- First gear of a robot's forearm roll drive, carried by a small servo motor.
- Motor shaft: 14 mm with a 5 mm key, 21.5 long from its shoulder, which is the datum.
- Driven gear: 66 teeth, module 1, pressure angle 20 degrees, axis 55 away, teeth at 14.5 to 24.5.
- Fitted on the bench; it then enters the housing with its motor through a bore of 50.
- The room behind that bore is 56 across and ends at 30.5.
- Peak torque 2.7 N m, reversing; 5,130 rpm at most; grease.
- 400 needed yearly, one per robot.

With 55 between axes and 66 teeth on the gear, the pinion has 44 teeth of module 1. It measures 46 over the tips, so it passes the 50 bore with its motor and can be fitted and secured on the bench.

The driven gear begins 14.5 from the shoulder, so a hub 13.5 long and 26 across comes first and the teeth follow, 12 wide. They overlap the gear by 1 at each end. The tooth force is 2.7 / 0.022 = 123 N, some 31 MPa at the root.

The end face lies 4 beyond the shaft's end. I secure the pinion from the side instead: an M4 set screw in the hub, a quarter turn from the keyway. The hub's wall of 6 takes a 6 long screw flush.

The blank is 42CrMo4, turned and hobbed. Only the teeth are induction-hardened; the bore is ground, so that they run true.

The model, in CadQuery:

```python
"""Roll pinion."""

import math
import cadquery as cq

LEAD = 0.5  # lead-in chamfer of seats and spigots
KEY = {10: (3, 1.4), 12: (4, 1.8), 14: (5, 2.3), 19: (6, 2.8), 22: (6, 2.8)}  # DIN 6885: width, depth in the hub

ROLL_MODULE = 1
ROLL_PINION = 44
BACKLASH = 0.06  # modules, off each tooth


def involute(module, teeth):
    """Half a tooth from root to tip as (radius, angle from its middle); pressure angle 20."""
    pitch, pressure = module * teeth / 2, math.radians(20)
    base, root, tip = pitch * math.cos(pressure), pitch - 1.25 * module, pitch + module
    roll = lambda r: math.tan(a := math.acos(min(base / r, 1))) - a
    return [(r := root + (tip - root) * k / 4, (math.pi / 2 - BACKLASH) / teeth + roll(pitch) - roll(r)) for k in range(5)]


def tooth_gaps(module, teeth, z0, z1):
    """What the hob takes off the blank; one tooth lies on +x."""
    flank, step = involute(module, teeth), 2 * math.pi / teeth
    tip = flank[-1][0]
    spot = lambda r, a: (r * math.cos(a), r * math.sin(a))
    gaps = cq.Workplane("XY", origin=(0, 0, z0)).circle(tip + 2)
    for k in range(teeth):
        rise = [spot(r, k * step - a) for r, a in flank]
        fall = [spot(r, k * step + a) for r, a in flank]
        gaps = gaps.lineTo(*rise[0]) if k else gaps.moveTo(*rise[0])
        gaps = (
            gaps.threePointArc(rise[2], rise[4])
            .lineTo(*spot(tip + 0.5, k * step))
            .lineTo(*fall[4])
            .threePointArc(fall[2], fall[0])
        )
    return gaps.close().extrude(z1 - z0)


hub, bore = 26, 14  # diameters
z0, z1 = 13.5, 25.5  # the toothed rim
hub_r, bore_r, tip_r = hub / 2, bore / 2, ROLL_MODULE * (ROLL_PINION + 2) / 2

blank = (
    cq.Workplane("XZ")
    .polyline([
        (hub_r - LEAD, 0),
        (hub_r, LEAD),
        (hub_r, z0),
        (tip_r - LEAD, z0),
        (tip_r, z0 + LEAD),
        (tip_r, z1 - LEAD),
        (tip_r - LEAD, z1),
        (bore_r + LEAD, z1),
        (bore_r, z1 - LEAD),
        (bore_r, LEAD),
        (bore_r + LEAD, 0),
    ])
    .close()
    .revolve(360, (0, 0, 0), (0, 1, 0))
)

width, depth = KEY[bore]
keyway = cq.Workplane("XY").box(bore_r + depth, width, z1, centered=(False, True, False))

# M4 set screw, through the hub's wall into the bore
set_screw_hole = cq.Workplane("XZ", origin=(0, hub_r, 6)).circle(4 / 2).extrude((hub - bore) / 2 + 1)

pinion = (
    blank
    .cut(tooth_gaps(ROLL_MODULE, ROLL_PINION, z0, z1))
    .cut(keyway)
    .cut(set_screw_hole)
)

result = pinion
```
